- The outermost plate at a rover's tail. It closes a 58 mm gap behind the rear frame and carries radios. One a year.
- Datum: middle of the top edge, y to the right, z up, seen on the plate.
- The frame is 470 mm wide down to z -16, narrowing to 410 mm at z -128. It has M4 threads 12 mm deep at (±26, -10), (±26, -116), (-224, -27), (-217, -52), (-211, -77), (-204, -102), (224, -27) and (204, -102).
- Mast collars, a stop-button housing and tube spacers fill the gap at these places.
- Modem, 170 g, on the front face: M3 threads at y -149 and -95, z -9.
- Video transmitter, 35 g, on the rear face: M3 threads at y 131 and 151, z -9.
- A camera bracket hangs from one M3 screw at (0, -116).
- Mast jolts put up to 250 N on a collar.
- Cables need a way through. Dusty, outdoors.

The M4 screws run through this plate and the spacing pieces into the frame. Every collar is therefore clamped between this plate and the frame, and the panel's bars bend only under the light radios and a camera. A jolt to the rear presses the collar on the plate, and the plate on two screw heads: 250 / 2 = 125 N each, on the 22.6 mm² between a 7 mm head and its 4.5 mm hole, is 5.5 N/mm², which PA6 bears easily. That allows 6 mm PA6. With 58 mm of spacer, a 75 mm screw still has 11 mm in the frame's thread.

The outline follows the frame. Three large windows leave the ways for cables, with an 18 mm top bar, a 23 mm bottom bar, 34 mm posts and 19 mm ends. All the radio screws sit in the top bar, through 3.4 mm holes.

The bracket's screw needs a thread that survives repeated removal, so a 4 mm hole there takes a pressed-in brass insert, 6 mm long like the plate is thick. The panel is routed from plate in one set-up.

The model, in CadQuery:

```python
"""Rear panel."""

import cadquery as cq

PANEL_T = 6
BASKET_W = 470
SIDE_Y = BASKET_W / 2
BAR = 16
EDGE_R = 2
WINDOW_R = 3.5
TAIL_Y = 205
TAIL_Z = -128
COLLAR_Z = (-126, -20)
COLLAR_T = 20
COLLAR_SCREW_Y = 26
MODEM_Y, MODEM_SCREWS, VIDEO_Y, VIDEO_SCREWS, RAIL_Z = -122, (-27, 27), 141, (-10, 10), -9
CLEAR = {3: 3.4, 4: 4.5, 5: 5.5, 6: 6.6}  # ISO 273


def rect(u0, u1, v0, v1):
    return [(u0, v0), (u1, v0), (u1, v1), (u0, v1)]


def flip(points):
    return [(-u, v) for u, v in reversed(points)]


def prism(points, radius):
    """A plate with rounded corners."""
    return cq.Workplane("YZ").polyline(points).close().extrude(PANEL_T).edges("|X").fillet(radius)


COLLAR_SCREWS = [(y, z + COLLAR_T / 2) for y in (-COLLAR_SCREW_Y, COLLAR_SCREW_Y) for z in COLLAR_Z]
HALF_TAIL = [(TAIL_Y, TAIL_Z), (SIDE_Y, -BAR), (SIDE_Y, 0)]
TAIL = HALF_TAIL + flip(HALF_TAIL)
BELLY_SCREW = (0, TAIL_Z + 12)


def tail_edge(z, inset):
    """A point inside the slanted edge of the rear frame."""
    return TAIL_Y + (SIDE_Y - TAIL_Y) * (z - TAIL_Z) / (-BAR - TAIL_Z) - inset, z


EDGE_SCREWS = [tail_edge(z, 8) for z in (-27, -52, -77, -102)]
STOP_SCREWS, SPACER_SCREWS = flip(EDGE_SCREWS), EDGE_SCREWS[::3]
RAIL_SCREWS = [(MODEM_Y + y, RAIL_Z) for y in MODEM_SCREWS] + [(VIDEO_Y + y, RAIL_Z) for y in VIDEO_SCREWS]

side_window = [(73, -105), tail_edge(-105, 19), tail_edge(-18, 19), (73, -18)]
windows = [rect(-39, 39, -105, -18), side_window, flip(side_window)]

panel = prism(TAIL, 4)
for window in windows:
    panel = panel.cut(prism(window, WINDOW_R))

# the windows are rounded over on the outer face
rims = [edge for wire in panel.faces(">X").val().innerWires() for edge in wire.Edges()]
panel = panel.newObject(rims).fillet(EDGE_R)

result = (
    panel.copyWorkplane(cq.Workplane("YZ", origin=(PANEL_T, 0, 0)))
    .pushPoints(COLLAR_SCREWS + STOP_SCREWS + SPACER_SCREWS)
    .hole(CLEAR[4])
    .pushPoints(RAIL_SCREWS)
    .hole(CLEAR[3])
    .pushPoints([BELLY_SCREW])
    .hole(4)
)
```
